Seal the joint between a cast connector housing and its flat 10 mm cover plate against dust and splashes, on a robot that may meet oil. The casting's rim measures 213.2 × 201.2 mm outside, with 8 mm corners, and is 5.3 mm wide, with a Ø10 boss at each screw. Eight M4 screws hold the plate. From the centre, along the long side first, they are at (±99, ±93), (0, ±94) and (±100, 0) mm. The joint should close to 1.7 mm, and will be opened now and then for service. 300 a year.

Both faces are flat, so a sheet gasket works without a groove. I use 2 mm NBR of 50 Shore A, which stands oil. Closing it to 1.7 mm squeezes it by 15%, enough to take up a machined face and a laser-cut plate without bending the plate between screws. No stop sets this gap, and the usual torque of an M4 screw would squeeze the rubber much further, so the screws are tightened lightly and in turn until the gap measures 1.7 mm all round.

The frame follows the rim at 213 × 201 mm, so it lies flush until the screws are tightened. Squeezed, it bulges about half a millimetre out of the joint, which does no harm. It is 5.8 mm wide, about half a millimetre over the rim on the inside, which forgives a slightly crooked lay.

At each screw the frame swells into an Ø11 pad over the Ø10 boss, with a Ø4.5 hole. At least 4.2 mm of rubber lies outside every hole and 3.2 mm inside it, so water that creeps along a screw still meets a seal. One stroke of a steel-rule die cuts outline and holes together, and the one-piece frame has no joints to leak.

The model, in FreeCAD:

```python
"""Connector gasket."""

import FreeCAD as App
import Part
from FreeCAD import Vector

GASKET = 2
CLEARANCE = {2: 2.4, 3: 3.4, 4: 4.5, 5: 5.5, 6: 6.6, 8: 9}


def both(*points):
    """Points and their mirror images in the x axis."""
    return [(x, side * y) for x, y in points for side in ((1, -1) if y else (1,))]


def oblong(x0, x1, half, radius, y=0):
    """The outline of a rounded rectangle, as a function of its inset."""
    def outline(inset):
        r = max(radius - inset, 1)
        left, right = x0 + inset + r, x1 - inset - r
        low, high = y - half + inset + r, y + half - inset - r
        centres = ((right, high), (left, high), (left, low), (right, low))
        arcs = [
            Part.makeCircle(r, Vector(cx, cy, 0), Vector(0, 0, 1), 90 * i, 90 * (i + 1))
            for i, (cx, cy) in enumerate(centres)
        ]
        edges = []
        for arc, following in zip(arcs, arcs[1:] + arcs[:1]):
            edges += [arc, Part.makeLine(arc.Vertexes[-1].Point, following.Vertexes[0].Point)]
        return Part.Face(Part.Wire(edges))
    return outline


BOX_H = 214
BOX_W = 202
BOX_WALL = 5
BOX_CORNER_R = 8
box_outline = oblong(-BOX_H / 2, BOX_H / 2, BOX_W / 2, BOX_CORNER_R)
PANEL_SCREWS = both((-99, 93), (0, 94), (99, 93), (-100, 0), (100, 0))


def gasket_sheet(outline, screws, screw, width, thick):
    up = Vector(0, 0, thick)
    bosses = [Part.makeCylinder(screw / 2 + 3.5, thick, Vector(x, y, 0)) for x, y in screws]
    holes = [Part.makeCylinder(CLEARANCE[screw] / 2, thick, Vector(x, y, 0)) for x, y in screws]
    blank = outline(width).extrude(up).cut(bosses)
    return outline(0.2).extrude(up).cut(blank).cut(holes).removeSplitter()


def panel_gasket_sheet(thick):
    return gasket_sheet(lambda inset: box_outline(inset + 0.3), PANEL_SCREWS, 4, BOX_WALL + 1, thick)


result = panel_gasket_sheet(GASKET)
Part.show(result)
```
